Each of the two legs of a small 230 V pump motor's core carries a winding of 1,300 turns of 0.28 mm wire at 115 V, and this part insulates and supports it (40,000 a year). Taking the winding's middle as datum and z along the leg, the leg is 13 mm wide and 28 ± 0.25 mm high, free for 32 mm between the yoke and the rotor's well; the neighbouring leg is 29 mm away, centre to centre, and the housing allows 47 mm of height. Two solder pins, 1.3 mm thick and 9 mm long with a waist of 0.9 mm, must stand at the yoke end, 18 mm either side of the middle along the height, and the whole is later potted in epoxy.

Space for copper comes first. The tube's wall is 1.1 mm and the cheeks are 1.4 mm, on a length of 30 mm. That leaves 27.2 × 6.1 mm for wire on each side: over its enamel the wire is about 0.31 mm thick, and 1,300 × 0.31² = 125 mm² in 166 mm², a fill of 75%. The cheeks are 28.6 mm wide, so two bobbins stand side by side with 0.4 mm between them.

The stack's height varies, so the bore is 29 mm high there, and 0.25 mm a side in width. A 30° lead-in at each mouth guides it over the sharp sheets.

The pins sit in rails on the outer face of a cheek and end there, so the whole cheek parts them from the winding. Slots in the cheek's edges lead the wire's two ends out to them.

Flame-rated PBT-GF30 stands soldering and the winding's heat. The mould parts along the length, where the pins are laid in and gripped at their waists.

The model, in FreeCAD:

```python
"""Bobbin."""

import math

import FreeCAD as App
import Part
from FreeCAD import Vector

FINE_DRAFT = 0.6  # sliding faces, ribs and cores
PLAY = 0.25  # a side, between the leg's flanks and the bore
SHEET_T = 0.5
SHEETS = 56
STACK_PLAY, BORE_LEAD = 0.5, 1.2  # a side, in the bobbin
LEG_W = 13
BOBBIN_L = 30
BOBBIN_WALL = 1.1
CHEEK_T = 1.4
CHEEK_OVER = 0.35
COIL_DEPTH = 6.1  # 1300 turns of 0.28 wire on each leg
TAIL_SLOT = 1
TAIL_START = 4.8
TAIL_FINISH = 13
PIN_D, PIN_L, PIN_AT, PIN_WAIST_D, PIN_WAIST_L = 1.3, 9, 18, 0.9, 1.5
RAIL_W, RAIL_T, RAIL_H = 6, 3.4, 4
STACK_H = SHEETS * SHEET_T
COIL_W = LEG_W + 2 * (PLAY + BOBBIN_WALL + COIL_DEPTH)
COIL_H = STACK_H + 2 * (STACK_PLAY + BOBBIN_WALL + COIL_DEPTH)
CHEEK_W, CHEEK_H = COIL_W + 2 * CHEEK_OVER, COIL_H + 2 * CHEEK_OVER
TAIL_AT = COIL_H / 2 - COIL_DEPTH + TAIL_SLOT / 2 + 0.1


def pad(x, y, z, length, width):
    """A level rectangle about that point."""
    a, b = length / 2, width / 2
    corners = [(-a, -b), (a, -b), (a, b), (-a, b), (-a, -b)]
    return Part.makePolygon([Vector(x + u, y + v, z) for u, v in corners])


def upright(x, y, z, width, height):
    """A rectangle square to the x axis about that point."""
    a, b = width / 2, height / 2
    corners = [(-a, -b), (a, -b), (a, b), (-a, b), (-a, -b)]
    return Part.makePolygon([Vector(x, y + u, z + v) for u, v in corners])


def drafted(x, y, z, width, height, length, taper):
    """A block from that upright rectangle toward +x, narrowing by the taper on every side."""
    grow = -2 * length * math.tan(math.radians(taper))
    start = upright(x, y, z, width, height)
    finish = upright(x + length, y, z, width + grow, height + grow)
    return Part.makeLoft([start, finish], True, True)


def bobbin_bore():
    """Half of the leg's room, from the bobbin's middle toward +z, with the lead-in at its mouth."""
    width, height, end = LEG_W + 2 * PLAY, STACK_H + 2 * STACK_PLAY, BOBBIN_L / 2
    draft = 2 * (end - BORE_LEAD) * math.tan(math.radians(FINE_DRAFT))
    mouth = draft + 2 * BORE_LEAD * math.tan(math.radians(30))
    sections = [
        pad(0, 0, 0, width, height),
        pad(0, 0, end - BORE_LEAD, width + draft, height + draft),
        pad(0, 0, end, width + mouth, height + mouth),
        pad(0, 0, end + RAIL_H, width + mouth, height + mouth),
    ]
    return Part.makeLoft(sections, True, True)


def make_terminal_pin():  # moulded into the bobbin's rail, which grips its waist
    pin = Part.makeCylinder(PIN_D / 2, PIN_L)
    waist_at = Vector(0, 0, RAIL_H / 2 - PIN_WAIST_L / 2)
    pin = pin.cut(Part.makeCylinder(PIN_D / 2, PIN_WAIST_L, waist_at))
    return pin.fuse(Part.makeCylinder(PIN_WAIST_D / 2, PIN_WAIST_L, waist_at)).removeSplitter()


def bobbin_pins():
    """Blind: the whole cheek lies between them and the winding."""
    return [make_terminal_pin().translated(Vector(0, side * PIN_AT, BOBBIN_L / 2)) for side in (1, -1)]


def bobbin_body():
    tube_w, tube_h, end = COIL_W - 2 * COIL_DEPTH, COIL_H - 2 * COIL_DEPTH, BOBBIN_L / 2
    tube = drafted(0, 0, 0, tube_h + 0.2, BOBBIN_L - CHEEK_T, tube_w / 2, FINE_DRAFT)
    cheeks = [
        drafted(0, 0, z, CHEEK_H, CHEEK_T, CHEEK_W / 2, FINE_DRAFT)
        for z in (end - CHEEK_T / 2, CHEEK_T / 2 - end)
    ]
    half = tube.multiFuse(cheeks).removeSplitter()
    corners = [
        e for e in half.Edges
        if e.CenterOfMass.x > CHEEK_W / 2 - 0.01 and abs(e.CenterOfMass.y) > CHEEK_H / 2 - 1
    ]
    half = half.makeFillet(3, corners)
    rails = [
        Part.makeBox(RAIL_W / 2, RAIL_T, RAIL_H + CHEEK_T / 2,
                     Vector(0, s * PIN_AT - RAIL_T / 2, end - CHEEK_T / 2))
        for s in (1, -1)
    ]
    half = half.multiFuse(rails).removeSplitter()

    body = half.fuse(half.mirror(Vector(0, 0, 0), Vector(1, 0, 0))).removeSplitter()
    bore = bobbin_bore()
    body = body.cut(bore).cut(bore.mirror(Vector(0, 0, 0), Vector(0, 0, 1)))
    # Slots that lead the winding's start and finish out to the pins
    for side, x in ((1, TAIL_START), (-1, TAIL_FINISH)):
        slot = drafted(x - TAIL_SLOT / 2, side * TAIL_AT, end, TAIL_SLOT, 2 * CHEEK_T + 0.2,
                       CHEEK_W / 2 - x + 1, -FINE_DRAFT)
        body = body.cut(slot)
    return body.removeSplitter()


def make_bobbin():  # z along the stator's leg
    bobbin = bobbin_body()
    for pin in bobbin_pins():
        bobbin = bobbin.cut(pin)
    return bobbin.removeSplitter()


result = make_bobbin()
Part.show(result)
```
